A humanoid robot's knee guards are white. Each gets a dark facing panel, which also takes the scuffs when the robot kneels with up to 470 N on a knee.

Heights are from the knee axis.

- The guard has a recess for the panel, 1.2 deep, on a surface that curves both ways.
- Seen from the front, the recess runs from 100.4 below the axis to 22.4 above. It is about 29 wide at the bottom, 43 at 40 below the axis and 33 at the top.
- A separate red strip, 8 wide, is glued to the same recess in the middle, from 58 to 20 below the axis. It must stay visible.
- The panel should touch the floor before the white paint around it does.
- It must be replaceable without machining the guard.

100 a year, the same for left and right.

To wear in place of the guard, the panel has to stand above it. I make it 1.7 mm thick: with a 0.1 mm glue line in the 1.2 mm recess, it ends 0.6 mm proud all over.

The surface curves both ways, so the panel is printed in PA12 powder to that shape and painted dark. The 470 N only press it against the solid guard behind, so it needs no ribs.

Its outline is the recess less 0.4 mm all round, which takes up paint and printing error. A slot 8.8 mm wide and 38.8 long leaves the same 0.4 mm around the red strip.

Glue alone holds it, so a scuffed panel can be prised off and a new one bonded in. The outline is symmetrical about the middle, so one panel serves both knees.

The part in CadQuery (millimetres):

```python
"""Knee cushion."""

import math
import cadquery as cq

FAR = 400  # reach of a cut that goes right through

SEAM = 0.8
REBATE, PROUD, BOND = 1.2, 0.6, 0.1  # an inset panel's seat, its rise over the shell, and its glue line

# A row is z, half width, y from, y to, and how much the front and the rear corners are cut in x and y.
KNEE_PAD = ((-104, 18, -68, -30, 6, 5, 5, 5), (-60, 25, -73, -30, 7, 5, 5, 5), (-15, 26, -72, -30, 7, 5, 5, 5), (26, 20, -63, -30, 6, 5, 5, 5))
SOFT = 0.3  # 0.5 is fully rounded, less leaves facets

KNEE_CUSHION = [(14, -100), (22, -40), (16, 22), (-16, 22), (-22, -40), (-14, -100)]
KNEE_LIGHT = (-4, 4, -58, -20, 3.5)  # x from, x to, z from, z to, corner radius


def contour(row, soft):
    """The closed curve of one row: an octagon with blended corners."""
    z, half, y0, y1, fx, fy, bx, by = row
    corners = [cq.Vector(x, y, z) for x, y in ((-half + bx, y1), (-half, y1 - by), (-half, y0 + fy), (-half + fx, y0),
                                               (half - fx, y0), (half, y0 + fy), (half, y1 - by), (half - bx, y1))]
    poles = []
    for k, c in enumerate(corners):
        a, b = c + (corners[k - 1] - c) * soft, c + (corners[(k + 1) % 8] - c) * soft
        poles.append((corners[k - 1] + c) * 0.5)
        poles += [a * (1 - t) ** 2 + c * (2 * t * (1 - t)) + b * t ** 2 for t in (soft / 2, 0.5, 1 - soft / 2)]
    points = [(poles[k - 1] + p * 4 + poles[(k + 1) % len(poles)]) * (1 / 6) for k, p in enumerate(poles)]
    edge = cq.Edge.makeSpline(points, periodic=True, parameters=[float(k) for k in range(len(points) + 1)])
    return cq.Wire.assembleEdges([edge])


def evened(rows, count):
    """Rows at even steps, on curves that pass through the given ones and never overshoot them."""
    steps = [math.hypot(b[0] - a[0], max(abs(v - u) for u, v in zip(a[1:4], b[1:4]))) for a, b in zip(rows, rows[1:])]
    rates = [[(v - u) / h for u, v in zip(a, b)] for a, b, h in zip(rows, rows[1:], steps)]
    slopes = [rates[0], *([2 * p * q / (p + q) if p * q > 0 else 0 for p, q in zip(a, b)] for a, b in zip(rates, rates[1:])), rates[-1]]
    out = []
    for i in range(count):
        s, k = i * sum(steps) / (count - 1), 0
        while k < len(steps) - 1 and s > steps[k]:
            s, k = s - steps[k], k + 1
        t, h = s / steps[k], steps[k]
        out.append([(1 + 2 * t) * (1 - t) ** 2 * a + t * (1 - t) ** 2 * h * p + t * t * (3 - 2 * t) * b + t * t * (t - 1) * h * q
                    for a, b, p, q in zip(rows[k], rows[k + 1], slopes[k], slopes[k + 1])])
    return out


def skin(form, depth=0):
    """The form's body, or what lies deeper than depth under its surface; that runs past the open ends."""
    rows, last = [], len(form) - 1
    for k, row in enumerate(form):
        a, b = form[max(k - 1, 0)], form[min(k + 1, last)]
        half, y0, y1 = (row[i] + way * depth * math.hypot(1, (b[i] - a[i]) / (b[0] - a[0])) for i, way in ((1, -1), (2, 1), (3, -1)))
        past = depth / 10 * ((k == last) - (k == 0))
        rows.append((row[0] + past, half, y0, y1, *(cut - depth * (2 - math.sqrt(2)) for cut in row[4:])))
    return cq.Workplane(obj=cq.Solid.makeLoft([contour(row, SOFT) for row in evened(rows, 2 * len(rows))]))


# The panel
cushion = (
    cq.Sketch()
    .polygon([*KNEE_CUSHION, KNEE_CUSHION[0]])
    .vertices("<X or >X")
    .fillet(120)
    .reset()
    .vertices("<Y or >Y")
    .fillet(5)
    .reset()
)
panel = (
    cq.Workplane("XZ", origin=(0, -50, 0))
    .placeSketch(cushion)
    .extrude(FAR - 50)
    .intersect(skin(KNEE_PAD, -PROUD))
    .cut(skin(KNEE_PAD, REBATE - BOND))
)

# The window for the light
x0, x1, z0, z1, r = KNEE_LIGHT
light = (
    cq.Workplane("XZ", origin=((x0 + x1) / 2, 0, (z0 + z1) / 2))
    .rect(x1 - x0 + SEAM, z1 - z0 + SEAM)
    .extrude(FAR)
    .edges("|Y")
    .fillet(r + SEAM / 2)
)

result = panel.cut(light)
```
